Each rear arm of a folding cargo drone starts with a straight piece between the frame's corner socket and the hinge. Both neighbours have bores of 55.4 mm, 92 mm deep in the socket and 90 mm deep in the hinge, with their floors 315 mm apart. Vertical 6 mm cross-pin holes run through them, 40 mm from the socket's floor and 13 mm from the hinge's floor. The rotors push up 1,013 mm outboard of the socket's mouth, with 670 N in a loaded hover and 1,270 N at full thrust. Power leads and a sensor lead pass through the inside and need 44 mm clear. The yearly need is 400, for outdoor use at a low price.

A round tube suits the bores, the bending and the cables at once. Drawn 7075 of 55 mm leaves a glue line of 0.2 mm all round.

Bending is greatest at the socket's mouth: 1,270 N × 1.013 m = 1,290 N m. With a 4 mm wall the section modulus is 7,620 mm³, so full thrust gives 169 MPa, and the hover that fills most of its life gives 89 MPa. A 2.5 mm wall would raise that hover stress to 131 MPa, which is high for aluminium that is loaded on every flight. The bore stays at 47 mm, enough for the leads.

Carbon tube would be lighter but dearer. This one is sawn to 315 mm and drilled 6.2 mm through both walls at the two pin places. The pins secure the bonded joints.

CAD program (build123d, mm):

```python
"""Rear stub."""

from build123d import *

REAR_REACH = 1121
FOLD_X = -715                   # fold pin, from the rotor axis
SOCKET_FLOOR = 16
SOCKET_PIN_X = 56
TUBE = 55
STUB_WALL = 4
FORK_FLOOR = -75
FORK_PIN_X = -88
X = Vector(1, 0, 0)
Z = Vector(0, 0, 1)
DOWN = (Align.CENTER, Align.CENTER, Align.MAX)


def on(point, normal=Z):
    """A place on a face: its z points out of the metal."""
    return Location(Plane(point, z_dir=normal))


def holes(places, d, depth):
    with Locations(*places):
        Cylinder(d / 2, depth, align=DOWN, mode=Mode.SUBTRACT)


def stub_length(reach):
    return reach + FOLD_X + FORK_FLOOR - SOCKET_FLOOR


def stub_holes(reach):
    return [on((x, 0, TUBE / 2)) for x in (SOCKET_PIN_X - SOCKET_FLOOR, stub_length(reach) + FORK_PIN_X - FORK_FLOOR)]


def tube(d, wall, start, end):
    with BuildSketch(Plane.YZ.offset(start)) as ring:
        Circle(d / 2)
        Circle(d / 2 - wall, mode=Mode.SUBTRACT)
    extrude(ring.sketch, end - start, dir=X)


reach = REAR_REACH

with BuildPart() as piece:
    tube(TUBE, STUB_WALL, 0, stub_length(reach))
    holes(stub_holes(reach), 6.2, TUBE)

result = piece.part
```
